Between a valve's locking plunger and its knob runs a rod that is both pull link and lever. From the plunger's tail face as datum, the plunger has a 10.03 mm plain bore 5 mm deep, then M10 × 1 to 13 mm and a flat bottom at 14.5 mm; in the other direction a hub guides the rod in a 10.1 mm hole whose outer face is 4 mm away when the handle is pulled, and the knob's 10 mm wide mouth is at 100 mm, tapped M8 for 17.5 mm, with the hand pushing 14 mm beyond it. The hand brings up to 84 N sideways and 39 N of pull, the room is hosed down, and 3,000 a year are required.

Bending decides this part. At the hub's face, with the handle drawn out, the moment is 82 N × 110 mm = 9 N m; on a 10 mm bar (98 mm³) that is 92 MPa. Cold-drawn 304 bar carries it and resists rust, and the bar needs only sawing, end turning and threading.

At the plunger end the M10 × 1 thread is cut on the full bar, with no relief groove to weaken it. The first 3.5 mm inside the plunger stay plain, so the tail's bore supports the rod ahead of the thread. An 8.5 mm tip, 2 mm long, bottoms in the plunger and sets the length.

The knob end carries far less: 84 N × 14 mm = 1.2 N m. A 6.2 mm relief, 2.5 mm long, is affordable there at about 50 MPa, and lets the square shoulder pull up tight on the knob's mouth. The M8 stud is 15.5 mm long in all, 2 mm short of the tapped depth.

The part in OpenSCAD (millimetres):

```openscad
// Pull rod. Along Z; it enters the plunger at z = 0, and the knob's end is down.

$fn = 96;

LEAD_IN = 0.8;
CROSS_STEP = 8.5;
PULL = 4;
PLUNGER_X = PULL - CROSS_STEP;
ROD_D = 10;
REACH = 118.5;
ROD_IN = 14.5;
TIP_D = 8.5;
TIP_L = 2;
STUD_D = 8;
STUD_L = 15.5;
RELIEF_D = 6.2;
RELIEF_L = 2.5;
KNOB_FACE = 14;
ROD_L = REACH - KNOB_FACE + PLUNGER_X;

rotate_extrude()
    polygon([
        [0, ROD_IN],
        [TIP_D / 2, ROD_IN],
        [TIP_D / 2, ROD_IN - TIP_L + LEAD_IN],
        [ROD_D / 2, ROD_IN - TIP_L],
        [ROD_D / 2, -ROD_L],
        [RELIEF_D / 2, -ROD_L],
        [RELIEF_D / 2, -ROD_L - RELIEF_L],
        [STUD_D / 2, -ROD_L - RELIEF_L],
        [STUD_D / 2, -ROD_L - STUD_L + LEAD_IN],
        [STUD_D / 2 - LEAD_IN, -ROD_L - STUD_L],
        [0, -ROD_L - STUD_L]
    ]);
```
